Each relay pin needs a spring contact that carries 6 A and lets go easily. Eight act together, so one may resist withdrawal with 4 N at most.

The datum is the top face of a flat copper seat, on the pin's axis. The seat is 2.4 mm wide, and runs from 0.95 mm on one side of the axis to 2.45 mm on the other. The pin is 0.5 mm thick across the seat's width and 0.8 mm the other way. It comes from above, and its tip stops 4.3 mm over the seat. A plastic floor closes the space 7 mm up. The chamber is 4 mm wide, across the pin's thickness, and 5.1 mm deep.

Relays are changed a few times in the product's life, in a cabinet at up to 55 °C. Plan for 2.4 million pieces a year.

A low, steady grip needs a spring alloy that also conducts, so I use 0.4 mm phosphor bronze, stamped, formed and tinned.

Two leaves 2 mm wide rise from a common base, lean in to a 0.1 mm throat and flare out at 35° to catch the pin. The pin spreads each leaf by 0.2 mm, for an estimated 2.9 N. Withdrawal then takes 2 × 2.9 × 0.55 = 3.2 N. Bending stress is about 2.9 N × 5.4 mm / 0.053 mm³ = 290 MPa.

The leaves are as long as the chamber allows, 6.7 mm of the 7 mm, because a short leaf would be stiff and sensitive to pin size. The throat lies about 1.2 mm above the pin's tip, so the pin is free after a short lift. Over the bends the contact is 3.6 mm wide. Their inside radius is 0.8 mm, twice the thickness.

An ear 1.2 mm wide extends the base along the seat. The weld goes there, away from the bending leaves. At 6 A it carries 12.5 A/mm², but over only 1.5 mm.

The model, in build123d:

```python
"""Pin contact."""

from math import cos, radians, tan
from build123d import *

WIDTH = 14
WALL = 0.7
ROW = 3.75  # relay pins and terminals stand in two rows 7.5 apart
FACE = WIDTH / 2
INSIDE = FACE - WALL
LAYER = 2 * (INSIDE - ROW)
PLAY = 0.1
TAB_H = LAYER - 2 * PLAY
SPRING_T, SPRING_R, SPRING_H, SPRING_W, EAR_W, FLARE = 0.4, 0.8, 6.7, 2, 1.2, 35
PIN_SPRING = (0.1, 19)


def bent_strip(plane, points, thickness, radius, width):
    """Strip folded along a centre line in the plane."""
    with BuildPart() as part:
        with BuildLine(plane) as line:
            FilletPolyline(*points, radius=radius + thickness / 2)
        start, second = (plane.from_local_coords(p) for p in points[:2])
        with BuildSketch(Plane(start, x_dir=plane.z_dir, z_dir=second - start)):
            Rectangle(width, thickness)
        sweep(path=line.wire())
    return part.part


def spring_line(throat, lean):
    """Two leaves that lean in to the throat and flare out again."""
    r, a, b, top = SPRING_R + SPRING_T / 2, radians(lean), radians(FLARE), SPRING_H - 0.1
    foot, waist = EAR_W / 2 + r * tan(radians(45) + a / 2), (throat + SPRING_T) / 2 + r - r * cos((b - a) / 2) / cos((b + a) / 2)
    height = SPRING_T / 2 + (foot - waist) / tan(a)
    leaf = [(foot, SPRING_T / 2), (waist, height), (waist + (top - height) * tan(b), top)]
    return [(-x, z) for x, z in leaf[::-1]] + leaf


def make_contact(throat, lean):
    """It is welded by an ear beside the leaves, which carries no bending and lies open from above."""
    with BuildPart() as contact:
        add(bent_strip(Plane.XZ, spring_line(throat, lean), SPRING_T, SPRING_R, SPRING_W))
        Box(EAR_W, TAB_H / 2, SPRING_T, align=(Align.CENTER, Align.MIN, Align.MIN))
    return contact.part


result = make_contact(*PIN_SPRING)
```
